A screw-driven slide has a plate at its motor end. The plate holds the guide rods and locates the screw. The same part serves a level slide and an upright one.

All from the screw's axis and the plate's inner face:

- Rods: 10 mm, at ±30 mm, reaching 10 mm into the plate, with M5 threads in their ends.
- Screw: 12 mm, with a shoulder 6 mm in. Two 22 x 8 x 7 mm ball bearings sit against it and must be clamped by their outer rings.
- Motor housing: on the outer face, with a spigot of 21.96 mm, 2 mm long, and four M4 screws at ±33, ±10 mm.
- Support, on the level slide: a flat face 16 mm below the axis, with M5 threads at ±18 mm, 11 mm in.
- Sensor rail: one M4 screw from the front, 11 mm in, on a face 52 mm from the axis.
- Loads: 66 N along the screw, 250 N across a rod.

Needed: 200 a year.

Rods and screw must be parallel, so their seats belong in one solid piece: a milled 6061 block of 104 x 32 x 22, anodised.

The thickness follows from the bearings. Their 22 H7 seat is 15.7 +0/-0.05 deep from the outer face, 0.3 less than the 14 of the pair and the 2 of the spigot that clamps them. Each bearing may be up to 0.12 narrower than 7, so a seat of 16 would leave the pair up to 0.24 of play. At 15.7 the spigot meets the outer ring first, provided that it is no shorter than 2: the housing's designer is asked to make it 2 +0.05/-0 long. The housing then stands 0.06 to 0.40 off the plate, so its four screws are drawn up evenly to keep it square, and the screw sits about 0.3 nearer the motor. The 6.3 left behind the seat has a 16 bore, which clears the 12 mm screw and leaves a 3 mm step for the outer ring.

The rod seats are 10 H7 and 10 deep. 250 N on 10 x 10 mm is 2.5 MPa. An M5 screw from outside pulls each rod home, its head sunk 5.5 so that it stays clear of the housing.

Two M5 holes run down through the plate at ±18, in the metal between bearing and rod seats. They take the screws into the support and stay empty on the upright slide. Housing and sensor rail have blind M4 threads.

CAD program (FreeCAD, mm):

```python
"""Drive plate."""

import FreeCAD as App
import Part
from FreeCAD import Vector

X, Y, Z = Vector(1, 0, 0), Vector(0, 1, 0), Vector(0, 0, 1)
BOTH = (-1, 1)
PITCH = {2: 0.4, 3: 0.5, 4: 0.7, 5: 0.8, 8: 1.25, 16: 1.5}
CORE = {2: 1.6, 3: 2.5, 4: 3.3, 5: 4.2, 8: 6.8, 16: 14.5}
CLEARANCE = {3: 3.4, 4: 4.5, 5: 5.5, 8: 9}
COUNTERBORE = {3: 6.5, 4: 8, 5: 9.5, 8: 15}
LEAD_IN = 0.5
PLATE_T, PLATE_W, PLATE_H, PLATE_BOLT_Y, PLATE_BORE = 22, 104, 32, 18, 16
ROD_D = 10
ROD_Y = 30
ROD_SEAT = 10
TIE_Y, TIE_Z = 33, 10  # four M4 that hold the motor housing to the plate
BEARING_D = 22
BEARING_W = 7
SPIGOT_L = 2
CLAMP_GAP = 0.3  # between housing and plate, so that the spigot clamps narrow bearings too; the seat is 15.7 +0/-0.05 deep
COLLAR_X = PLATE_T - SPIGOT_L - 2 * BEARING_W + CLAMP_GAP
RAIL_Y = -PLATE_W / 2


def clearance(m, at, way, depth, counterbore):
    """A through hole for a screw; at is its mouth on the side of the head."""
    hole = Part.makeCylinder(CLEARANCE[m] / 2, depth, at, way)
    return hole.fuse(Part.makeCylinder(COUNTERBORE[m] / 2, counterbore, at, way))


def tapped(m, at, way, length):
    """A blind thread, with the core hole and the drill's point under it."""
    d, depth = CORE[m], length + 2 * PITCH[m]
    thread = Part.makeCylinder(m / 2, length, at, way)
    core = Part.makeCylinder(d / 2, depth, at, way)
    point = Part.makeCone(d / 2, 0, 0.3 * d, at + way * depth, way)
    return thread.multiFuse([core, point])


def seat(d, at, way, depth):
    """An H7 bore with a lead-in."""
    bore = Part.makeCylinder(d / 2, depth, at, way)
    return bore.fuse(Part.makeCone(d / 2 + LEAD_IN, d / 2, LEAD_IN, at, way))


TIE_SPOTS = [(i * TIE_Y, j * TIE_Z) for i in BOTH for j in BOTH]


def plate_bolts():
    """Two M5 across the end plate."""
    return [clearance(5, Vector(PLATE_T / 2, side * PLATE_BOLT_Y, PLATE_H / 2), -Z, PLATE_H, 5.5) for side in BOTH]


def rod_screws():
    return [clearance(5, Vector(PLATE_T, side * ROD_Y, 0), -X, PLATE_T - ROD_SEAT, 5.5) for side in BOTH]


def plate_holes():
    rods = [seat(ROD_D, Vector(0, side * ROD_Y, 0), X, ROD_SEAT) for side in BOTH]
    ties = [tapped(4, Vector(PLATE_T, y, z), -X, 11.5) for y, z in TIE_SPOTS]
    return [*rods, *rod_screws(), *ties, *plate_bolts(), tapped(4, Vector(PLATE_T / 2, RAIL_Y, 0), Y, 8)]


DRIVE_PLATE_HOLES = [
    *plate_holes(),
    Part.makeCylinder(PLATE_BORE / 2, PLATE_T, X * PLATE_T, -X),
    seat(BEARING_D, X * PLATE_T, -X, PLATE_T - COLLAR_X),
]

plate = Part.makeBox(PLATE_T, PLATE_W, PLATE_H, Vector(0, -PLATE_W / 2, -PLATE_H / 2))
plate = plate.makeFillet(1, [e for e in plate.Edges if abs(e.Length - PLATE_T) < 1e-6])
for hole in DRIVE_PLATE_HOLES:
    plate = plate.cut(hole)

result = plate.removeSplitter()
Part.show(result)
```
